- Job: carries the last stretch of a guide rail on a welding positioner's bed, continuing a longer beam.
- Datum: the joint with that beam, which is 160 wide and 120 high outside. The bed ends 1,755 mm from the joint, including an 8 mm end cap.
- Cross feet, 160 wide, support it at 0 and 1,695 mm. Short tubes, 120 wide, are welded to its inner side at the same places.
- Rail screws: M8, 30 mm outboard of the beam's middle, the first at 25 mm, then 21 more at 80 pitch. They also pass a 6 mm strip under the rail.
- Load: 10.5 kN from a carriage, anywhere along it. Two clamp screws press on the outer side with 7.8 kN each, 29 mm below the top.
- Indoors, weld spatter.
- 30 a year.

The end cap takes 8 mm, so the piece is 1,747 long. It continues the long beam's outline, which leaves the wall to settle. I take S235 tube, 160 x 120 x 8, sawn to length.

With 10.5 kN at mid-span the moment is 10,500 × 1,695 / 4 = 4.4 kN m. The section modulus is about 153,000 mm³, so the stress is 29 MPa, and the beam sinks 0.6 mm if the joint gives no help.

The wall also has to hold thread: 8 mm here and 6 mm in the strip give 14 mm of thread, of which each M8 screw uses 11. The 22 threads are drilled through a jig after welding, so weld shrinkage can't shift their pitch. The clamp screws press close under the top corner, where the side wall is well supported.

Two 10 mm holes in the inner side, behind the short tubes, let hot air out while the beam is welded shut.

CAD program (build123d, mm):

```python
"""Right extension."""

import math
from build123d import *

CLEAR = {4: 4.5, 5: 5.5, 6: 6.6, 8: 9, 10: 11, 12: 13.5, 16: 17.5, 24: 25}
BED_L, BED_W = 6900, 760
BEAM_W, BEAM_H, BEAM_WALL, BEAM_R = 160, 120, 8, 12
CAP_T = 8
BEAM_X = (BED_W - BEAM_W) / 2
CROSS = 120
CROSS_Y = [CROSS / 2 + k * (BED_L - CROSS) / 4 for k in range(5)]
EXTENSION_SPAN = (CROSS_Y[3], BED_L - CAP_T)
FOOT_H = 180
FOOT_Z = 55
BEAM_Z = FOOT_Z + FOOT_H
VENT_D = 10  # lets the hot air out of the beam as it is welded shut
BED_CLIP = (-245, 575)
RETURN_Y, RETURN_Z, JUNCTION_Y = {-1: 4050, 1: 300}, 265, 4240  # studs for the welding return
RAIL_X = 330
RAIL_PITCH = 80
RAIL_HOLES = 43
RAIL_Y = 10
RAIL_SCREW_Y = [RAIL_Y + RAIL_PITCH * (k + 0.5) for k in range(2 * RAIL_HOLES)]
RACK_M = 3
RACK_TEETH = 104
RACKS = 7
RACK_HOLES = 8
RACK_L = RACK_TEETH * math.pi * RACK_M
SEAT_X = -283
SEAT_T = 4
RACK_X = SEAT_X + SEAT_T
RACK_HOLE_X = 22
RACK_HOLE_Y = [RACK_L * (k + 0.5) / RACK_HOLES for k in range(RACK_HOLES)]
RACK_Y = [RAIL_Y + k * RACK_L for k in range(RACKS)]
HEAD_Y = 360
CLAMP_HOLE_Y = 46
CLAMP_SCREW_Z = 326
SETTING_Y = [HEAD_Y + (2 * k - 1) * CLAMP_HOLE_Y for k in range(8)]  # bolt holes in the longer beam; none falls in this piece
TOP = (Align.CENTER, Align.CENTER, Align.MAX)


def level(points, z):
    return [(x, y, z) for x, y in points]


def hole(d, depth, lead_in=0):
    """A hole down from each current location."""
    Cylinder(d / 2, depth, align=TOP, mode=Mode.SUBTRACT)
    if lead_in:
        Cone(d / 2, d / 2 + lead_in, lead_in, align=TOP, mode=Mode.SUBTRACT)


def tube_section(w, h, wall, r):
    with BuildSketch() as section:
        RectangleRounded(w, h, r)
        RectangleRounded(w - 2 * wall, h - 2 * wall, r - wall, mode=Mode.SUBTRACT)
    return section.sketch


def along_beam(span, places):
    return [(x, y - span[0], z) for x, y, z in places if span[0] < y < span[1]]


def beam_threads(side, span):
    """The M8 holes in a beam's top: rail screws, and rack screws on the left."""
    rail = [(side * (RAIL_X - BEAM_X), y) for y in RAIL_SCREW_Y]
    rack = [(RACK_X + RACK_HOLE_X + BEAM_X, y + dy) for y in RACK_Y for dy in RACK_HOLE_Y if side < 0]
    return along_beam(span, level(rail + rack, BEAM_H / 2))


def beam_studs(side, span):
    return along_beam(span, [(side * BEAM_W / 2, RETURN_Y[side], RETURN_Z - BEAM_Z - BEAM_H / 2)])


def beam_junctions(side, span):
    return along_beam(span, [(BEAM_W / 2, JUNCTION_Y, RETURN_Z - BEAM_Z - BEAM_H / 2)] if side < 0 else [])


def beam_clips(side, span):
    return along_beam(span, [(BED_CLIP[0] + BEAM_X, BED_CLIP[1], -BEAM_H / 2)] if side < 0 else [])


def beam_vents(side, span):
    return along_beam(span, [(-side * BEAM_W / 2, y + CROSS / 4, 0) for y in CROSS_Y])


def beam_settings(side, span):
    return along_beam(span, [(BEAM_W / 2, y, CLAMP_SCREW_Z - BEAM_Z - BEAM_H / 2) for y in SETTING_Y if side > 0])


side = 1
span = EXTENSION_SPAN

with BuildPart() as part:
    extrude(Plane.XZ * tube_section(BEAM_W, BEAM_H, BEAM_WALL, BEAM_R), span[1] - span[0], dir=(0, 1, 0))
    with Locations(*beam_threads(side, span)):
        hole(8, 2 * BEAM_WALL)
    for d, turn, places in ((8, side * 90, beam_studs(side, span)), (VENT_D, -side * 90, beam_vents(side, span)), (6, 180, beam_clips(side, span)),
                            (8, 90, beam_junctions(side, span)), (CLEAR[16], 90, beam_settings(side, span))):
        for at in places:
            with Locations(Location(at, (0, turn, 0))):
                hole(d, 2 * BEAM_WALL)

result = part.part
```
